Radio noise leaks through the 1 mm gap between a plug-in power supply and the steel wall of its bay. I need a springy contact that bridges the gap on the side of the module, with about 2 N at each of three points.

It fits without tools into the module's wall, which is 1 mm steel. The wall has two rows of three slots, each slot 5.4 mm long and 1.4 mm wide, at 9.8 mm pitch along the row. The land between the rows is 8.4 mm wide. The module slides in and out across the rows, so the contact mustn't snag either way. Behind the wall there is free room of 2 mm. Indoor air, up to 35 °C at this end. Two per module, 200,000 a year.

The contact is an arch across the land, with sloping flanks to both sides, so the bay's edge rides up it in either direction. It stands 1.64 mm high when free, and the 1 mm gap presses it down by 0.64 mm.

The material is 301 spring stainless, 0.07 mm thick, stamped and formed in a progressive die with the bends across the grain. Inside radii are 0.4 mm, nearly six thicknesses.

Three 5 mm wide fingers pass through the slots and hook 0.5 mm under the land. Pressing the arch spreads each foot by about 0.25 mm; the slots leave 0.87 mm outside the feet for that.

Slits 0.6 mm wide come in from both sides, between the fingers on one and through the middle of each finger on the other, and stop 0.7 mm short of the arch's middle. They let the fingers give separately, while a 1.4 mm band along the crest keeps the strip in one piece, 24.6 mm long. The 2 N a finger is an estimate to be measured.

The part in CadQuery (millimetres):

```python
"""Side strip."""

import cadquery as cq

T = 1  # sheet
STRIP_T = 0.07
STRIP_R = 0.4
FINGER_PITCH = 9.8
FINGER_W = 5
SIDE_FINGERS = 3
STRIP_LAND = 8.4
STRIP_RISE = 1.6
STRIP_HOOK = 0.5

count = SIDE_FINGERS

leg, hook, half = STRIP_LAND / 2 + 0.5, -T - STRIP_T / 2, (count - 1) * FINGER_PITCH / 2 + FINGER_W / 2
side = [(leg, hook), (leg, -0.12), (1.2, STRIP_RISE)]

# closed tube around the strip's middle line, opened below between the hooks
strip = (
    cq.Workplane("YZ")
    .workplane(offset=-half)
    .polyline(side + [(-y, z) for y, z in reversed(side)])
    .close()
    .offset2D(STRIP_T / 2, "intersection")
    .extrude(2 * half)
    .edges("|X")
    .fillet(STRIP_R + STRIP_T)
    .faces("|X")
    .shell(-STRIP_T)
)
opening = cq.Workplane("XY", origin=(0, 0, hook)).box(2 * half + 2, STRIP_LAND - 2 * STRIP_HOOK, 1)

# gaps between the fingers, and slots
gaps = (
    cq.Workplane("XY")
    .rarray(FINGER_PITCH, STRIP_LAND + 1, count - 1, 2)
    .rect(FINGER_PITCH - FINGER_W, 2.4)
    .extrude(3, both=True)
)
gap_slots = (
    cq.Workplane("XY", origin=(0, -3, 0))
    .rarray(FINGER_PITCH, 1, count - 1, 1)
    .rect(0.6, 4.6)
    .extrude(3, both=True)
)
finger_slots = (
    cq.Workplane("XY", origin=(0, 3, 0))
    .rarray(FINGER_PITCH, 1, count, 1)
    .rect(0.6, 4.6)
    .extrude(3, both=True)
)

result = strip.cut(opening).cut(gaps).cut(gap_slots).cut(finger_slots)
```
